A servomotor turns a robot's forearm through a gear train in oil. This is the first gear, on the motor's shaft. Distances are from the motor's flange face along the shaft.

- Shaft: 24 mm in diameter, 50 mm long, with an 8 mm parallel key.
- Mating wheel: 116 teeth, module 1.5, 20° spur, teeth from 25 to 45 mm and cut 0.09 mm thin. Its axis is 108 mm from the motor's.
- Motor and gear go in together through a 50 mm hole.
- Torque: 28 Nm lasting, about 54 Nm at peak, reversing constantly, at about 1,000 rpm.
- The motor's bearings must not take a pressing force when the gear is fitted.
- Teeth cannot be ground after hardening. The play must stay small, but the gear may never jam.
- One per robot, 200 robots a year.

A centre distance of 108 mm at module 1.5 means 144 teeth in all, so the pinion has 28. Its tip circle is 45 mm and passes the 50 mm hole.

Peak torque puts 2 × 54 / 0.042 = 2.6 kN on the teeth, reversing, so they are case-hardened 16MnCr5. The blank is turned, broached and hobbed, then hardened. Hardening moves the teeth slightly. The bore is therefore ground last, true to the teeth, and the teeth are cut 0.06 mm thin; with the wheel's 0.09 mm that leaves 0.15 mm of play.

The toothed part is 24 mm wide, 2 mm more than the wheel at each side, so small errors along the shaft cost no contact. A 36 mm hub of 13 mm lengthens the seat toward the motor.

The bore is 24.025 mm: it slides on by hand and is bonded, while the key carries the torque. That spares the motor's bearings a press. Between the keyway's corners and the tooth roots at least 3.3 mm of steel remain.

The part in CadQuery (millimetres):

```python
"""Motor pinion. Z runs along the shaft, away from the motor, whose flange face lies at z = -322."""

import math
import cadquery as cq

BREAK = 0.5
SHAFT = 24  # IEC 72 flange FF165
KEY = 8
KEY_DEPTH = 3.3
MODULE = 1.5
TEETH = 28
THIN = 0.06
TIP_DIAMETER = MODULE * (TEETH + 2)
HUB = 36
HUB_START, GEAR_START, GEAR_END = -312, -299, -275
BORE = SHAFT + 0.025  # keyed and bonded, which spares the motor's bearings a press


def turned():
    """The lathe piece about Z, with its edges broken."""
    hub, tip, bore = HUB / 2, TIP_DIAMETER / 2, BORE / 2
    return (
        cq.Workplane("XZ")
        .polyline([
            (hub - BREAK, HUB_START),
            (hub, HUB_START + BREAK),
            (hub, GEAR_START),
            (tip - BREAK, GEAR_START),
            (tip, GEAR_START + BREAK),
            (tip, GEAR_END - BREAK),
            (tip - BREAK, GEAR_END),
            (bore + BREAK, GEAR_END),
            (bore, GEAR_END - BREAK),
            (bore, HUB_START + BREAK),
            (bore + BREAK, HUB_START),
        ])
        .close()
        .revolve(360, (0, 0), (0, 1))
    )


def tooth_gaps():
    """The gaps of an involute spur gear, 20 degrees, with a tooth on +X."""
    pressure = math.radians(20)
    pitch = MODULE * TEETH / 2
    base, root, tip = pitch * math.cos(pressure), pitch - 1.25 * MODULE, pitch + 1.1 * MODULE
    involute = lambda angle: math.tan(angle) - angle
    thick = (MODULE * math.pi / 2 - THIN) / 2 / pitch
    half = lambda r: math.pi / TEETH - thick - involute(pressure) + involute(math.acos(min(base / r, 1)))
    flank = [(r * math.cos(half(r)), r * math.sin(half(r))) for r in (base + (tip - base) * (k / 4) ** 1.5 for k in range(5))]
    foot = (root * math.cos(half(root)), root * math.sin(half(root)))
    opposite = [(x, -y) for x, y in reversed(flank)]
    gap = (
        cq.Workplane("XY", origin=(0, 0, GEAR_START))
        .moveTo(*foot)
        .lineTo(*flank[0])
        .spline(flank[1:], includeCurrent=True)
        .threePointArc((tip, 0), opposite[0])
        .spline(opposite[1:], includeCurrent=True)
        .lineTo(foot[0], -foot[1])
        .close()
        .extrude(GEAR_END - GEAR_START)
        .val()
    )
    return cq.Workplane("XY").polarArray(0, 180 / TEETH, 360, TEETH).eachpoint(lambda loc: gap.moved(loc))


def keyway():
    """A DIN 6885 keyway on +X of the bore."""
    return cq.Workplane("XY", origin=(0, 0, HUB_START)).box(
        BORE / 2 + KEY_DEPTH, KEY, GEAR_END - HUB_START, centered=(False, True, False)
    )


result = turned().cut(keyway()).cut(tooth_gaps())
```
